When a 630 A switch opens, an arc follows its moving contacts. Plates beside each break should pull that arc away and split it. There are 16 breaks with three plates each, so we need 144,000 a year.

Measure height from the deck's middle and depth from the deck's back.

- Each plate stands upright in a moulded slot 1.2 mm wide. The slot runs from height 23.8 to 47.2, and its floor is at depth 26.3. Plates are pushed in from the front and must stay put while the deck is handled.
- The lid's inner face is at depth 55.
- The contacts cross the plates sideways. They are two layers of copper, 18 mm from outer face to outer face, centred on depth 38, and end at height 36. They must never touch a plate.
- Neighbouring plates are 2.5 mm apart, centre to centre; gas has to flow between them.

The plates meet arcs for milliseconds and are otherwise in dry air.

Steel is the point of this part: an arc's magnetic field draws it toward iron, and copper or brass would not do that. Plain DC01 serves, 1 mm thick, which leaves gas gaps of 1.5 mm between the plates. At 144,000 a year it is blanked from strip, then zinc plated against rust.

The plate is a U of 23 × 28.5 mm, and the contacts pass between its legs. The legs are 19 mm apart, 0.5 mm clear of the copper on each side. The opening then narrows to a V, from height 38 to 43. The arc is drawn into it, beyond the contacts' ends at 36.

A small barb on each edge, near the foot, stands out 0.3 mm. The slot has only 0.2 mm of play at each end and tapers, so the barbs bite into the plastic and hold the plate without glue or staking. The top stops 0.2 mm below the lid, which keeps the plate from working out later.

The part in CadQuery (millimetres):

```python
"""Arc plate. X is the height and Y the depth. Its legs stand astride the contacts' path and draw the arc into the V. A barb on each edge bites into the end of its slot."""

from math import sqrt
import cadquery as cq

PLAY = 0.2  # a side, on moulded and laser-cut faces
CRUSH = 0.15
BASE_DEPTH, LID = 58, 3
LID_SEAT = BASE_DEPTH - LID
CONTACT_PLANE = 38
BLADE_TIP = 24
ARC_PLATE = 1
ARC_PLATE_Y = (BLADE_TIP, 47)  # the plate's two edges, along X here
ARC_FOOT, ARC_GAP, ARC_THROAT = 26.3, 19, (38, 43)  # a plate's lower edge, the room between its legs, and X of its V's mouth and root
ARC_BARB = (0.5, 1.3, 1.6)

(near, far), (mouth, root), top = ARC_PLATE_Y, ARC_THROAT, LID_SEAT - PLAY
low, high = CONTACT_PLANE - ARC_GAP / 2, CONTACT_PLANE + ARC_GAP / 2
barb_start, barb_tip, barb_end = [ARC_FOOT + y for y in ARC_BARB]
foot_radius = ARC_BARB[0]  # the foot's corners run straight into the barbs
inset = foot_radius * (1 - sqrt(0.5))

part = (
    cq.Workplane("XY")
    .moveTo(near + foot_radius, ARC_FOOT)
    .lineTo(far - foot_radius, ARC_FOOT)
    .threePointArc((far - inset, ARC_FOOT + inset), (far, barb_start))
    .lineTo(far + 2 * CRUSH, barb_tip)
    .lineTo(far, barb_end)
    .lineTo(far, top)
    .lineTo(near, top)
    .lineTo(near, high)
    .lineTo(mouth, high)
    .lineTo(root, CONTACT_PLANE)
    .lineTo(mouth, low)
    .lineTo(near, low)
    .lineTo(near, barb_end)
    .lineTo(near - 2 * CRUSH, barb_tip)
    .lineTo(near, barb_start)
    .threePointArc((near + inset, ARC_FOOT + inset), (near + foot_radius, ARC_FOOT))
    .close()
    .extrude(ARC_PLATE / 2, both=True)
)

# the other rounded corners: x, y, radius
for x, y, radius in [
    (far, top, 0.8),
    (near, top, 0.8),
    (near, high, 0.8),
    (mouth, high, 2),
    (root, CONTACT_PLANE, 0.8),
    (mouth, low, 2),
    (near, low, 0.5),
]:
    part = part.edges("|Z").edges(cq.selectors.NearestToPointSelector((x, y, 0))).fillet(radius)

result = part
```
